- Metal core of a jumping robot's foot. It joins a rubber sole to the piston rod and closes the exhaust opening at rest.
- Datum: the rod's end face; plus is toward the ground, in mm.
- Rod: 17.9 round with two flats 16.9 apart, and an M8 x 1 stud 9.6 long.
- Rubber sole: 48 across, moulded on from +10 to +25.
- Fixed lip seal for a 22 mm shaft at -5.3 to -1.3. Its housing's face is at -0.5, 42 across.
- On firing, the part must leave the seal within the first few millimetres to let gas out, and re-enter it on return.
- Thrust 16.6 kN; when the piston is stopped, about 6 kN pulls the foot off the rod.
- Sand, water and hot exhaust.
- 50 a year.

Thrust and pull take different ways. The rod's end face pushes on a flat floor round the stud, at about 95 MPa, which 7075 bears. The M8 x 1 thread carries only the pull; 11 mm of it leaves the stud room, so the floor seats first.

A sleeve, 22 mm outside and 18 mm inside, reaches 6.4 mm back over the rod and fills the lip seal at rest. It leaves the seal early in the stroke. Its last 2 mm taper to 20.6 mm, to open the lip gently on return.

The disc is 48 mm across, like the sole, and 10 mm thick. Its face stays 0.5 mm from the seal's housing. A ring-shaped recess, 5 mm deep, lightens it, since every gram here has to be stopped with the piston.

Below the disc, a 24 mm neck widens to a 30 mm head. The rubber flows round this mushroom, so it is held by shape as well as by its bond. All of it is round, so it is turned from bar.

CAD program (CadQuery, mm):

```python
"""Seal body. z = 0 is the end of the mushroom's head, and z points toward the rod, against the brief's plus.
The brief's datum, the rod's end face, lies at z = 17. The X_ values are stations along the robot, where that face is at -139."""

from math import radians, tan
import cadquery as cq

EDGE = 0.3                     # lead-in and edge break
POINT = 140                                            # angle of the drills' points

ROD_D = 18
X_SLEEVE = -132.6
X_DISC = -139
X_RUBBER = -149
FOOT_D = 48
SLEEVE_D = 22
X_STUD = X_DISC - 9.6
STUD_THREAD = (8, 1)
X_KEY, KEY_D, KEY_NECK = X_RUBBER - 7, 30, 24  # the mushroom that keys the rubber
DISC_RECESS = (27, 45, 5)      # inner and outer diameter, depth

# (radius, station) points of the half section
SEAL_BODY_OUT = [
    (0, X_KEY),
    (KEY_D / 2 - EDGE, X_KEY),
    (KEY_D / 2, X_KEY + EDGE),
    (KEY_D / 2, X_RUBBER - 3.5 - EDGE),
    (KEY_D / 2 - EDGE, X_RUBBER - 3.5),
    (KEY_NECK / 2, X_RUBBER - 3.5),
    (KEY_NECK / 2, X_RUBBER),
    (FOOT_D / 2, X_RUBBER),
    (FOOT_D / 2, X_DISC - 0.6),
    (FOOT_D / 2 - 0.6, X_DISC),
    (SLEEVE_D / 2, X_DISC),
    (SLEEVE_D / 2, X_SLEEVE - 2),
    (SLEEVE_D / 2 - 0.7, X_SLEEVE),
    (0, X_SLEEVE),
]
body = (
    cq.Workplane("XZ", origin=(0, 0, -X_KEY))
    .polyline(SEAL_BODY_OUT).close()
    .revolve(360, (0, 0), (0, 1))
)

# rod socket and disc recess
disc_face = cq.Workplane("XY", origin=(0, 0, X_DISC - X_KEY))
body = body.cut(disc_face.circle(ROD_D / 2).extrude(X_SLEEVE - X_DISC))
body = body.cut(disc_face.circle(DISC_RECESS[1] / 2).circle(DISC_RECESS[0] / 2).extrude(-DISC_RECESS[2]))

# piston stud: the core hole runs two pitches deeper than the thread
size, pitch = STUD_THREAD
core = size - pitch
thread = X_DISC - X_STUD + 1.5
depth = thread + 2 * pitch
tip = depth + core / 2 / tan(radians(POINT / 2))
stud_hole = (
    cq.Workplane("XZ", origin=(0, 0, X_DISC - X_KEY))
    .polyline([(0, 0), (size / 2, 0), (size / 2, -thread), (core / 2, -thread), (core / 2, -depth), (0, -tip)])
    .close()
    .revolve(360, (0, 0), (0, 1))
)

result = body.cut(stud_hole)
```
